We need the axle that joins a robot vacuum's drive wheel to its gearbox. Measure z from the bearing's wheel-side face, positive into the gearbox.

- Ball bearing: bore 5 mm, z 0 to 5, inner ring shoulder 6.9 mm.
- Wheel hub: bore 4.5 mm, z −8.3 to 0, its end face against the inner ring.
- Output gear: bore 4.5 mm, z 10.5 to 15.5.
- Sintered bush: bore 4.04 mm, z 15.7 to 19.7.
- A neighbouring gear's teeth pass 3.1 mm from the axis between z 6.5 and 10.
- The housing wall is at z 20.4.

The bearing is already seated when the axle goes in from the gearbox side. Hub and gear are pressed on afterwards and must not slip. Torque is 0.25 N m, with 0.7 N m peaks. The wheel may carry 30 N at z −8.3. Floors are wet and dusty. We build 100,000 a year.

The axle has to enter a bearing that is already in place, so its diameters step down both ways from a 5 mm journal. The hub and gear seats are 4.55 mm, which presses them by 0.05 mm into their 4.5 mm bores and still lets the hub's seat pass the bearing untouched. Both seats are knurled to carry the torque. The tip is 4 mm for the bush.

A 6.9 mm collar from z 5 to 6.2 traps the inner ring against the hub. It ends 0.3 mm before the passing gear, where the shaft is back at 5 mm.

The worst section is the hub seat at the bearing. Bending gives 30 × 8.3 / 9.25 = 27 MPa and the peak torque 700 / 18.5 = 38 MPa in shear, both low for stainless steel 304. This steel also stands wet floors.

At 100,000 a year the axle is cold-headed, since all its steps are round and coaxial. It is 28.7 mm long, with bevelled ends that lead into the bores.

The part in CadQuery (millimetres):

```python
"""Wheel axle."""

import cadquery as cq

PRESS = 0.05
GEAR_Z = (2.5, 6.5, 10.5)
OUTPUT_W = 5
SHAFT_D = 5
BEARING = (11, 5, 6.9)
HUB_BORE, TIP_D = 4.5, 4  # shafts step down from journal to knurl to tip, so no knurl touches a bearing on its way in
AXLE = (-9, 19.7)


def axle_profile():
    r, knurl, tip, collar, (z0, z1), seat = SHAFT_D / 2, (HUB_BORE + PRESS) / 2, TIP_D / 2, BEARING[2] / 2, AXLE, GEAR_Z[2] + OUTPUT_W
    return [(0, z0), (knurl - 0.4, z0), (knurl, z0 + 0.4), (knurl, 0), (r, 0.3), (r, BEARING[1]), (collar, BEARING[1]), (collar, BEARING[1] + 1.2), (r, BEARING[1] + 1.2),
            (r, GEAR_Z[2] - 0.3), (knurl, GEAR_Z[2]), (knurl, seat - 0.4), (tip, seat), (tip, z1 - 0.4), (tip - 0.4, z1), (0, z1)]


axle = cq.Workplane("XZ").polyline(axle_profile()).close().revolve(360, (0, 0), (0, 1))

result = axle
```
